Back up the 3 mm side plate of a tracked mower where a track gearbox hangs on its outside. Datum is the gearbox's output axis, x forward, z up, in mm.

The track pulls 1.33 kN, 90 outside the plate, with 140 N m. Four M8 screws enter from inside on a 50 radius, at −25, 40, 200 and 265° from x toward z. The motor's 114 ring passes through at (−36.5, 63).

Lead the load into the lift rail (underside z −22, rear end x 56), the bulkhead (front face x −159), the box floor (underside z −22) and the rear gusset. The gusset, 6 thick, stands against the side plate's outside at x −84, from z −149 to −9. The side plate ends at z −172 below and x −134 behind; from z −139 its edge slopes back to x −199 at z −30. Its window starts at z 57.

A rising deck passes 16 from the side plate's inner face and sways 3.6; screw heads are 4.4 high. Wet grass, 3,000 a year.

The deck sets the thickness. A 5 mm plate and 4.4 mm heads use 9.4 of the 16 mm, which leaves 6.6, or 3.0 when the deck sways. The screws are unevenly spaced: their centre lies 16 mm from the output axis, and the farthest screws 55 mm from that centre. Peak torque and the track's pull turn the gearbox about it with up to 140 + 1,330 × 0.016 = 161 N m. The squares of the four distances add up to 8,960 mm², so the worst screw takes 161,000 × 55/8,960 = 988 N, and the pull itself adds up to 333 N. That makes at most 1,321/(8 × 5) = 33 MPa on its hole.

The pull acts 90 mm outside the plate, so it also tilts the gearbox with 1,330 × 0.09 = 120 N m. Level with the window described below, 71 mm of plate and 221 mm of side plate have (71 × 5³ + 221 × 3³)/12 = 1,237 mm⁴. If they took all of the tilt, without rail, bulkhead and floor, the plate would bend at 120,000 × 2.5/1,237 = 243 MPa, under the 355 MPa yield of S355.

I laser-cut the plate from S355, tumble it and weld it flat against the side plate. It runs 35 mm forward under the rail, up the bulkhead's front and 30 mm back under the floor, so that each of the three takes load along a welded edge.

The top edge lies at z 46, below the side plate's window. It cuts across the 120 mm motor opening, which becomes an open scallop with 3 mm round the ring. Below the screws a 150 × 84 mm window with 20 mm corners saves about 0.5 kg. It leaves 15 mm of plate beneath, 16 mm in front and at least 55 mm behind, where the rear gusset takes load through the side plate.

CAD program (CadQuery, mm):

```python
"""Motor plate. Inside a side plate, it takes the track's pull from the gearbox to rail, bulkhead and rear gusset.

Drawn flat in the mower's coordinates, x forward and y up (the brief's z), with the gearbox's output axis at (-141, 304) and the thickness halved by z = 0."""

import math
import cadquery as cq

CLEAR = {3: 3.4, 4: 4.5, 6: 6.6, 8: 9, 10: 10.5, 12: 13.5}  # clearance holes by thread


def polar(centre, radius, angle):
    return (centre[0] + radius * math.cos(math.radians(angle)), centre[1] + radius * math.sin(math.radians(angle)))


SKIN_T = 2  # hood, rear cover and battery box
SKIRT_Z = 132  # lower edge of a side plate
SPROCKET_AT = (-141, 304)
BEAM_X = (-275, 295)
MOTOR_OFFSET = 73
MOTOR_ANGLE = 120
MOTOR_RING_D = 114
MOTOR_AT = polar(SPROCKET_AT, MOTOR_OFFSET, MOTOR_ANGLE)
MOTOR_BOLT_R, MOTOR_BOLT_ANGLES = 50, (-145, -80, 80, 145)
MOTOR_HOLE, MOTOR_PLATE_T, MOTOR_PLATE_TOP = MOTOR_RING_D + 6, 5, 350
RAIL_W = 25
RAIL_H = 40
RAIL_Z = 302
RAIL_X = (-85, 400)
BULKHEAD_X = -300
FLOOR_Z = 284
WALL_X = BULKHEAD_X - SKIN_T


def sheet():
    """A workplane on the plate's lower face."""
    return cq.Workplane("XY", origin=(0, 0, -MOTOR_PLATE_T / 2))


def profile(*corners):
    """A plate through corners (x, y), or (x, y, radius) where they are round."""
    body = sheet().polyline([corner[:2] for corner in corners]).close().extrude(MOTOR_PLATE_T)
    for x, y, *radius in corners:
        if radius:
            body = body.edges("|Z").edges(cq.selectors.NearestToPointSelector((x, y, 0))).fillet(radius[0])
    return body


MOTOR_BOLTS = [polar(SPROCKET_AT, MOTOR_BOLT_R, MOTOR_ANGLE + a) for a in MOTOR_BOLT_ANGLES]

floor, rail, foot = FLOOR_Z - SKIN_T, RAIL_Z - RAIL_H / 2, SKIRT_Z + 4
back, front, tail = BEAM_X[0] + 4, RAIL_X[0] + 35, WALL_X - RAIL_W - 3
plate = profile((back, foot, 4), (front, foot, 4), (front, rail), (RAIL_X[0], rail), (RAIL_X[0], MOTOR_PLATE_TOP, 4), (BULKHEAD_X, MOTOR_PLATE_TOP),
                (BULKHEAD_X, floor), (tail, floor), (tail, floor - 14, 10), (back, 168, 20))
motor = sheet().moveTo(*MOTOR_AT).circle(MOTOR_HOLE / 2).extrude(MOTOR_PLATE_T)
bolts = sheet().pushPoints(MOTOR_BOLTS).circle(CLEAR[8] / 2).extrude(MOTOR_PLATE_T)
window = sheet().moveTo(SPROCKET_AT[0], foot + 57).rect(150, 84).extrude(MOTOR_PLATE_T).edges("|Z").fillet(20)

result = plate.cut(motor).cut(bolts).cut(window)
```
